- Lower floor of a quadcopter's body. It joins four folding arms and two legs; a second floor lies 21 mm above.
- Datum: centre, x across, y along, in mm. Positions repeat in all four quadrants unless signed.
- M3 screws: arm pivots (31.1, 31.1), arm stops (35.2, 52.4), spacers (10, 73), leg mounts (65.8, 19.1).
- Arm locks, 6 mm press fit: (52, 34.3).
- 2.2 mm screws: arm clips (47, 63.3), (42.1, 68.2); rail hangers (22.5, 74), (37.5, 74).
- Leg cheeks, 2 thick and 8 wide along x, pass through at (50, 11.5).
- Canopy screws with 4.5 mm heads pass at (21.8, 58).
- Power board below: nuts for 4.2 mm holes at (−15, −69), (15, −28), (−15, 28), (+15, +69). Sockets rise within 14.2 × 10.2 at (0, ±20.5), leads at (0, 0) and (±10, 0).
- 2.5 mm cable ties: (17.7, 46).
- Loads: 16.5 N up, 281 mm out from each pivot; 21 N on each lock.
- 100 a year.

The plate is mostly a pattern of holes that must agree with each other, so I rout it in one piece from 2 mm phenolic laminate. The laminate is light and does not conduct above the power board.

The outline is 141 × 158 mm and narrows toward both ends, to 86 mm, which still covers the feet of the rail hangers. At the sides it steps out to x = 70.5, which leaves 3 mm of laminate outside the leg-mount screws.

Two 18 × 14 windows each pass a pair of board sockets, and a 28 × 13 window between them passes the leads. The cheek slots are 2.2 wide and longer than the tabs, because a round cutter leaves rounded ends. The canopy screws get 6.5 mm holes, so that head and driver pass right through. The lock holes are 6 mm for the press fit; M3 holes are 3.2.

The model, in build123d:

```python
"""Bottom plate."""

import math
from build123d import *

PLATE_T = 2
PLATE_GAP = 21
PLATE_CORNERS = [(43, 79), (64, 51)]  # one quarter of the outline
PLATE_EAR = [(64, 31), (70.5, 25)]  # the bottom plate's shelf for the leg mount
CUTTER_R = 1.1  # inside corners of routed plates
POST_AT = (10, 73)
PIVOT_D = 4.8
FEED_AT, FEED_WINDOW = (4.5, 20.5), (18, 14)  # the speed controllers' sockets, which stand up through the bottom plate
PLUG_WINDOW = (28, 13)
M2_CLEAR = 2.4
M3_CLEAR = 3.2
CLIP_SCREWS = (11.5, 18.5)
ARMS = [(225, 1, 139), (315, -1, 35), (45, 1, 140), (135, -1, 44)]
TUBE_D = 16
ARM_PIVOT_R, ARM_FOLD = 44, 45
KNUCKLE_W = 19.5
ARM_STOP_AT = 18  # from the pivot
ARM_CLIP_AT = 34  # the clip steadies the spread arm within the play of its lock
ARM_LOCK_AT = 17
ARM_LOCK_SIDE = 12.5
PLUNGER_HOLE = 6
LEG_X = 58.5
ROD_D = 10
CHEEK_TAB = (-12.5, -4.5)
WING_X = (-2.5, 11)
PILLAR = 8
WING_Y = ARM_PIVOT_R * math.sin(math.radians(ARM_FOLD)) - TUBE_D / 2  # the folded arm rests here
WING_SCREW, PILLAR_AT = (7.25, WING_Y - PILLAR / 2), (WING_X[0] + PILLAR / 2, WING_Y - PILLAR / 2)
RAIL_X = 30
HANGER_SCREW = 7.5
HANGER_Y = 74
BOARD = (37, 146)
BOARD_SCREWS, BROACH_HOLE = [(-15, -69), (15, -28), (-15, 28), (15, 69)], 4.2  # standard M2.5 broaching nut
ESC, ESC_AT, ESC_TIE_Y = (16, 34, 7), (9, 49), 46
DRIVER_HOLE = 6.5
CANOPY_POST = ((BOARD[0] / 2 + RAIL_X - ROD_D / 2) / 2, 58)  # its screws rise midway between board and rail, with 1 to spare all round


def four(x, y):
    return [(x, y), (-x, y), (-x, -y), (x, -y)]


def turned(x, y, angle):
    c, s = math.cos(math.radians(angle)), math.sin(math.radians(angle))
    return (x * c - y * s, x * s + y * c)


def mirrored(quarter):
    """A whole outline from its corners in the first quadrant, which run from the y axis toward the x axis."""
    half = quarter + [(x, -y) for x, y in reversed(quarter)]
    return (half + [(-x, y) for x, y in reversed(half)])[::-1]


ARM_PIVOTS = [turned(ARM_PIVOT_R, 0, bearing) for bearing, _, _ in ARMS]
ARM_STOPS = [turned(ARM_PIVOT_R + ARM_STOP_AT, sense * (KNUCKLE_W + PIVOT_D) / 2, bearing) for bearing, sense, _ in ARMS]
ARM_LOCKS = [turned(ARM_PIVOT_R + ARM_LOCK_AT, -sense * ARM_LOCK_SIDE, bearing) for bearing, sense, _ in ARMS]
ARM_CLIP_SCREWS = [turned(ARM_PIVOT_R + ARM_CLIP_AT, sense * back, bearing) for bearing, sense, _ in ARMS for back in CLIP_SCREWS]
WING_SCREWS, PILLAR_SCREWS = (four(LEG_X + x, y) for x, y in (WING_SCREW, PILLAR_AT))
POSTS = ARM_PIVOTS + ARM_STOPS + four(*POST_AT)


def hanger_screws(*stations):
    return [(side * RAIL_X + dx, y) for y in stations for side in (-1, 1) for dx in (-HANGER_SCREW, HANGER_SCREW)]


with BuildPart() as plate:
    with BuildSketch() as outline:
        Polygon(*mirrored(PLATE_CORNERS + PLATE_EAR), align=None)
        fillet(outline.vertices(), 4)
        Rectangle(*PLUG_WINDOW, mode=Mode.SUBTRACT)
        fillet(outline.vertices().filter_by(lambda v: abs(v.X) < 20), 3)
        with Locations(*four(LEG_X + sum(CHEEK_TAB) / 2, (PLATE_GAP + PLATE_T) / 2)):  # slots for the cheeks' tabs
            SlotCenterToCenter(CHEEK_TAB[1] - CHEEK_TAB[0] + 2 * CUTTER_R, PLATE_T + 0.2, mode=Mode.SUBTRACT)
        with Locations(*[(side * (ESC_AT[0] + ESC[0] / 2 + 0.7), end * ESC_TIE_Y) for side in (-1, 1) for end in (-1, 1)]):
            SlotCenterToCenter(2.5, 2 * CUTTER_R, rotation=90, mode=Mode.SUBTRACT)  # for the cable ties
        with Locations((0, FEED_AT[1]), (0, -FEED_AT[1])):
            RectangleRounded(*FEED_WINDOW, 3, mode=Mode.SUBTRACT)
    extrude(amount=PLATE_T)
    for places, d in ((POSTS + WING_SCREWS, M3_CLEAR), (BOARD_SCREWS, BROACH_HOLE), (ARM_LOCKS, PLUNGER_HOLE),
                      (hanger_screws(-HANGER_Y, HANGER_Y) + ARM_CLIP_SCREWS, M2_CLEAR), (four(*CANOPY_POST), DRIVER_HOLE)):
        with Locations(*places):
            Hole(d / 2)

result = plate.part
```
